The body of a small aircraft consists of an upper and a lower plastic shell, each 1.5 mm thick, which meet edge to edge along both sides. Behind the middle of that seam, this part must line the shells up during gluing and then hold them together. Measured aft from the nose, it lies between two plywood frames whose facing sides are at 588 and 725 mm. The body's outer half width at the seam is 117 mm at station 560, 114 at 660 and 103 at 760, and both walls lean inward from the seam with at least 3° of draft. The frames carry the flight loads, which leaves handling and the pull of the shells for this part. There is one on each side of the body, 120 a year.

An edge joint between two 1.5 mm walls has hardly any glue face, so the strip laps both from inside. It is 20 mm wide, which gives 10 mm on each shell, and 134 mm long, which leaves a small gap to either frame.

The walls lean away from the seam on both sides, so the section is a shallow V with its ridge on the joint. Glued to the lower shell first, the upper half stands up as a sloping guide and leads the other shell into line.

The strip also curves as the body narrows. Sintered PA12 gives that shape directly. At each height I take the narrower of the two shells, above or below, and make the section symmetrical. One piece then fits port and, turned over, starboard. A thickness of 1.5 mm matches the walls.

The part in build123d (millimetres):

```python
"""Middle seam strip."""

import math
from bisect import bisect
from functools import cache
from build123d import *

UPPER, LOWER = 1, -1
BOND = 0.1  # glue line
POD_WALL = 1.5
POD_DRAFT = 3
POD_ROWS = [  # station, half width, height above and below the parting, fullness above and below
    (0, 8, 7, 7, 2, 2),
    (15, 20, 20, 18, 2, 2.1),
    (57, 46, 54, 41, 2.1, 2.3),
    (115, 73, 87, 63, 2.2, 2.6),
    (190, 95, 112, 81, 2.3, 3),
    (270, 108, 125, 94, 2.4, 3.3),
    (360, 115, 124, 103, 2.6, 3.6),
    (450, 117, 115, 108, 2.8, 3.8),
    (560, 117, 108, 113, 3, 3.9),
    (660, 114, 101, 115, 3, 3.9),
    (760, 103, 91, 103, 2.8, 3.5),
    (860, 83, 78, 78, 2.5, 2.9),
    (950, 62, 61, 55, 2.2, 2.3),
    (1000, 52, 51, 46, 2.1, 2.1),
    (1085, 35, 34, 34, 2, 2),
]
STRIP_W, STRIP_T, STRIP_RUNS = 20, 1.5, ((104, 441), (448, 583), (590, 724), (731, 983))  # strips behind the pod's seam


def between(rows, at):
    """The row at a station, on curves that pass through the given rows and never overshoot them."""
    steps = [b[0] - a[0] for a, b in zip(rows, rows[1:])]
    rates = [[(v - u) / h for u, v in zip(a, b)] for a, b, h in zip(rows, rows[1:], steps)]
    slopes = [rates[0], *([2 * p * q / (p + q) if p * q > 0 else 0 for p, q in zip(a, b)] for a, b in zip(rates, rates[1:])), rates[-1]]
    k = min(max(bisect([r[0] for r in rows], at) - 1, 0), len(steps) - 1)
    t, h = (at - rows[k][0]) / steps[k], steps[k]
    return [(1 + 2 * t) * (1 - t) ** 2 * a + t * (1 - t) ** 2 * h * p + t * t * (3 - 2 * t) * b + t * t * (t - 1) * h * q
            for a, b, p, q in zip(rows[k], rows[k + 1], slopes[k], slopes[k + 1])]


def lines(*points):
    return [Edge.make_line(a, b) for a, b in zip(points, points[1:])]


def pod_point(y, turn, side, wall=0):
    """A point of the pod's skin, turn radians round from the port parting, or of a surface wall inside it."""
    if wall:
        along = pod_point(y + 1, turn, side) - pod_point(y - 1, turn, side)
        around = pod_point(y, min(turn + 0.01, math.pi), side) - pod_point(y, max(turn - 0.01, 0), side)
        normal = along.cross(around).normalized() * -side
        flat = Vector(normal.X, 0, normal.Z)
        return pod_point(y, turn, side) + flat * (wall / flat.length ** 2)
    _, half, top, belly, n_top, n_belly = between(POD_ROWS, y)
    high, n = (top, n_top) if side == UPPER else (belly, n_belly)
    c, s = math.cos(turn), math.sin(turn)
    r = (abs(c) ** n + abs(s) ** n) ** (-1 / n)
    return Vector((half - math.tan(math.radians(POD_DRAFT)) * high * r * s) * r * c, y, side * high * r * s)


def pod_width(y, height, side):
    """Half the room inside the skin and its glue, at a height above or below the parting."""
    low, high = 0, math.pi / 2
    for _ in range(20):
        turn = (low + high) / 2
        spot = pod_point(y, turn, side, POD_WALL + BOND)
        low, high = (turn, high) if abs(spot.Z) < height else (low, turn)
    return spot.X


def seam_strip(first, last):
    """Laps tub and deck from inside and guides the deck on. Turned over, it fits the other side."""
    sections = []
    for k in range(20):
        y = first + (last - first) * (k / 19) ** 1.3
        ridge, edge = (min(pod_width(y, height, side) for side in (UPPER, LOWER)) for height in (0, STRIP_W / 2))
        outside = [Vector(edge, y, -STRIP_W / 2), Vector(ridge, y, 0), Vector(edge, y, STRIP_W / 2)]
        sections.append(Wire(lines(*outside, *(p - Vector(STRIP_T, 0, 0) for p in outside[::-1]), outside[0])))
    with BuildPart() as lap:
        add(Solid.make_loft(sections))
    return lap.part


@cache
def make_middle_seam_strip():
    return seam_strip(*STRIP_RUNS[2])


result = make_middle_seam_strip()
```
